Two plastic hoods, mirror images of each other, stand on the flat top deck of a picking robot, each on three short posts. That leaves an 8 mm gap under the rim, where small goods and dirt can slide in. Please close it along the front and the outer side. The other two sides stay open.

Take the hood's inner front corner as datum, x outward and y rearward. The rim runs from (0, 0) to (93, 35), turns with a 3 mm radius, and ends at (93, 178). It is 2.5 to 3.2 mm wide. The posts are 10 mm across, at (15, 40), (15, 162) and (61, 162). The deck leaves about 4 mm free outside the front outer corner. A rubber edging 3 mm thick lies against the hood's inner side and reaches down to the deck at the front, from y = -1 to y = 9, so the part must not pass x = 0 there.

The part carries no load, since the posts do that. It sees indoor dust, wiping and knocks from totes. We need 100 a year.

The gap is the same height everywhere, so the part can be a flat shape cut from 8 mm sheet. EPDM gives way to a knock and stands up to wiping. The laser cuts it as an L in one piece, with no joint at the corner.

The strip is 7 mm wide. The rim alone offers only 2.5 to 3.2 mm, and a strip that narrow and 8 mm tall would fold over. This one starts 1 mm outside the rim and reaches 6 mm under the hood, still well clear of the posts. It is glued to the rim, so it comes away with the hood.

The outer corner has a radius of 8 mm and the inner one 1 mm. The front end is cut off flush with the hood's inner side.

Both faces are flat and alike, so the same piece turned over fits the mirrored hood.

CAD program (build123d, mm):

```python
"""Cheek skirt: the rubber strip under the front and outer rim of a hood, here called a cheek.

The hood's inner front corner, the brief's datum, lies at (119, -290) here. x points outward, y rearward, and z = 0 is half the strip's height.
"""

import math
from build123d import *

CHEEK_X = (119, 212)
CHEEK_Y = (-290, -255, -112)
CHEEK_GAP = 8
UP = (0, 0, 1)
AFT = (0, 1, 0)
CUT = Mode.SUBTRACT


def sin(angle):
    return math.sin(math.radians(angle))


def tan(angle):
    return math.tan(math.radians(angle))


def outline(points, plane=Plane.XY):
    """A sketch through corners (u, v) or (u, v, radius)."""
    corners = []
    for before, here, after in zip([points[-1], *points], points, [*points[1:], points[0]]):
        p = Vector(here[:2])
        a, b = (Vector(before[:2]) - p).normalized(), (Vector(after[:2]) - p).normalized()
        half = a.get_angle(b) / 2
        r = here[2] if len(here) > 2 else 0
        corners.append((p + a * (r / tan(half)), p + (a + b).normalized() * (r / sin(half) - r), p + b * (r / tan(half))) if r else (p,))
    with BuildSketch(plane) as sketch:
        with BuildLine():
            for corner, following in zip(corners, [*corners[1:], corners[0]]):
                if len(corner) > 1:
                    ThreePointArc(*corner)
                if (following[0] - corner[-1]).length > 1e-6:
                    Line(corner[-1], following[0])
        make_face()
    return sketch.sketch


def beside(points, distance):
    """An open run of corners moved to its left, with the radii that then belong to it."""
    out = []
    for k, here in enumerate(points):
        p = Vector(here[:2])
        a = (p - Vector(points[k - 1][:2]) if k else Vector(points[1][:2]) - p).normalized()
        b = (Vector(points[k + 1][:2]) - p).normalized() if k < len(points) - 1 else a
        q = p + Vector(-a.Y - b.Y, a.X + b.X) * (distance / (1 + a.dot(b)))
        out.append((q.X, q.Y, *(r - math.copysign(1, a.cross(b).Z) * distance for r in here[2:])))
    return out


def prism(points, start, end, axis="z", mode=Mode.ADD):
    """Extrudes an outline in (x, y), (y, z) or (x, z) from start to end along the remaining axis."""
    plane, direction = {"z": (Plane.XY.offset(start), UP), "x": (Plane.YZ.offset(start), (1, 0, 0)), "y": (Plane.XZ.offset(-start), AFT)}[axis]
    extrude(outline(points, plane), end - start, dir=direction, mode=mode)


def bent(face, thickness, start, end, axis):
    """A strip of even thickness that lies to the left of the given face line."""
    prism([*face, *reversed(beside(face, thickness))], start, end, axis)


def box(u0, u1, v0, v1, r=0):
    return [(u0, v0, r), (u1, v0, r), (u1, v1, r), (u0, v1, r)]


def block(x0, x1, y0, y1, z0, z1, r=0, mode=Mode.ADD):
    prism(box(x0, x1, y0, y1, r), z0, z1, "z", mode)


(x0, x1), (inner, outer, rear) = CHEEK_X, CHEEK_Y
with BuildPart() as part:
    bent(beside([(x0, inner), (x1, outer, 7), (x1, rear)], -1), CHEEK_GAP - 1, -CHEEK_GAP / 2, CHEEK_GAP / 2, "z")
    block(0, x0, 2 * inner, 0, -CHEEK_GAP, CHEEK_GAP, mode=CUT)

result = part.part
```
